Under the shell of a snap-on camera foot sits a second part. It closes the foot from below and passes the push of two rubber pads up into the shell. Datum: a point on the tilt axis, x forward, z up, mm.
- Shell: underside z 16.2 from x 0 to 25.9, curving down behind to z 15.2 at x -8 and z 11 at x -16.3; front lip's inner face x 28.4; rear cheeks' inner faces y ±12.4.
- Joined by 1.7 x 5 tapping screws along y at x -16.3, z 6.1. Each starts at y ±13.6.
- Pads, 6 x 3, push up at z 10.2, centred on x 14.1, y ±10.8.
- Ball cap between: 11.4 along x, 20.2 along y, centred on x 15.5, z 10.24 to 13.74. It mustn't touch.
- Platform below: deck z 6.2 to 8, its rear edge at x -11.6, just ahead of the hinge; stops with tops z 9.7, at x 24.4 and -7.
- A hand presses the foot down with 30 N.
- Indoor use; 6,000 a year.

The pads' push should go straight up, so the part is an open tray whose side walls stand over the pads and end at z 16.2, against the shell; behind x 0 they slope down, clear of its curve. The floor is 1.6 mm of moulded ABS; draft leaves the walls 1.54 mm at the floor and 1.45 mm at the top.

The cap takes most of the floor's width. A window of 12.4 x 21.2 mm clears it by 0.5 mm all round and leaves the pads a strip under each wall. The floor's underside is at z 10.2, so the stops catch it after 0.5 mm when the foot is pressed in.

At the rear, two cheeks 3.7 mm thick reach out to the shell's. A screw that starts at y 13.6 has 1.2 mm of shell to cross and 3.8 mm left, so it reaches right through the cheek.

The tool's parting steps from the hinge's level up to the floor, and a side pin forms each pilot hole.

The part in FreeCAD (millimetres):

```python
"""Clip jaw."""

from math import radians, tan

import FreeCAD as App
import Part
from FreeCAD import Vector

DRAFT = 0.6  # degrees, on the deep moulded walls
LEAN = tan(radians(DRAFT))
FAR = 100  # a cut that runs right through
PILOT = {1.4: 1.1, 1.7: 1.3, 2: 1.6, 2.2: 1.7}  # cored holes for tapping screws
CLIP_HALF = 15
CLIP_T = 2
CLIP_TOP = 18.2
HINGE_AT = (-16.3, 6.1)
KNUCKLE_R = 4.4
CHEEK_T = 2.6
JAW_Z, JAW_T, JAW_FRONT, JAW_CHEEK_T, JAW_WINDOW = 10.2, 1.6, 26, 3.7, 12.4
JAW_HALF = CLIP_HALF - CHEEK_T
BALL_X = 15.5


def prism(points, start, end):
    """A polygon of (y, z) points, extruded along x from start to end."""
    outline = Part.makePolygon([Vector(start, y, z) for y, z in [*points, points[0]]])
    return Part.Face(outline).extrude(Vector(end - start, 0, 0))


def both_sides(points):
    """Half an outline, and its mirror image across the second axis."""
    return [*points, *((-u, v) for u, v in reversed(points))]


CHEEK_FRONT = HINGE_AT[0] + KNUCKLE_R  # the cheeks rise straight from the knuckles


def jaw_underside():
    """The lower edge of the jaw's side view, from its knuckle forward."""
    return [(CHEEK_FRONT, HINGE_AT[1]), (CHEEK_FRONT + 0.3, JAW_Z), (JAW_FRONT, JAW_Z)]


level, top = HINGE_AT[1], CLIP_TOP - CLIP_T
lean = lambda z: abs(z - level) * LEAN

# Side view, closed by the round of the knuckle
half = JAW_HALF + 1
back = [(JAW_FRONT - 0.2, top), (0, top), (-8, top - 1.6), (HINGE_AT[0], level + KNUCKLE_R)]
side = [Vector(x, half, z) for x, z in [*jaw_underside(), *back]]
knuckle = Part.Arc(side[-1], Vector(HINGE_AT[0] - KNUCKLE_R, half, level), side[0]).toShape()
profile = Part.Wire([*Part.makePolygon(side).Edges, knuckle])
jaw = Part.Face(profile).extrude(Vector(0, -2 * half, 0))
front = [(JAW_HALF - lean(z), z) for z in (0, level, top)]
jaw = jaw.common(prism(both_sides(front), -FAR, FAR))

# Open above its floor, and between its cheeks; a window for the ball cap
inner, cheek = JAW_HALF - JAW_T, JAW_HALF - JAW_CHEEK_T
tray = both_sides([(inner, JAW_Z + JAW_T), (inner + top * LEAN, JAW_Z + JAW_T + top)])
jaw = jaw.cut(prism(tray, -FAR, FAR))
gap = both_sides([(cheek + lean(z), z) for z in (0, level, top)])
jaw = jaw.cut(prism(gap, -FAR, CHEEK_FRONT + 1))
width = 2 * inner - 0.4
window = Part.makeBox(JAW_WINDOW, width, JAW_T, Vector(BALL_X - JAW_WINDOW / 2, -width / 2, JAW_Z))
window = window.makeFillet(1.5, [e for e in window.Edges if e.BoundBox.ZLength > JAW_T / 2])
jaw = jaw.cut(window)
pin = Part.makeCylinder(PILOT[1.7] / 2, 2 * FAR, Vector(HINGE_AT[0], -FAR, level), Vector(0, 1, 0))
jaw = jaw.cut(pin)

result = jaw.removeSplitter()
Part.show(result)
```
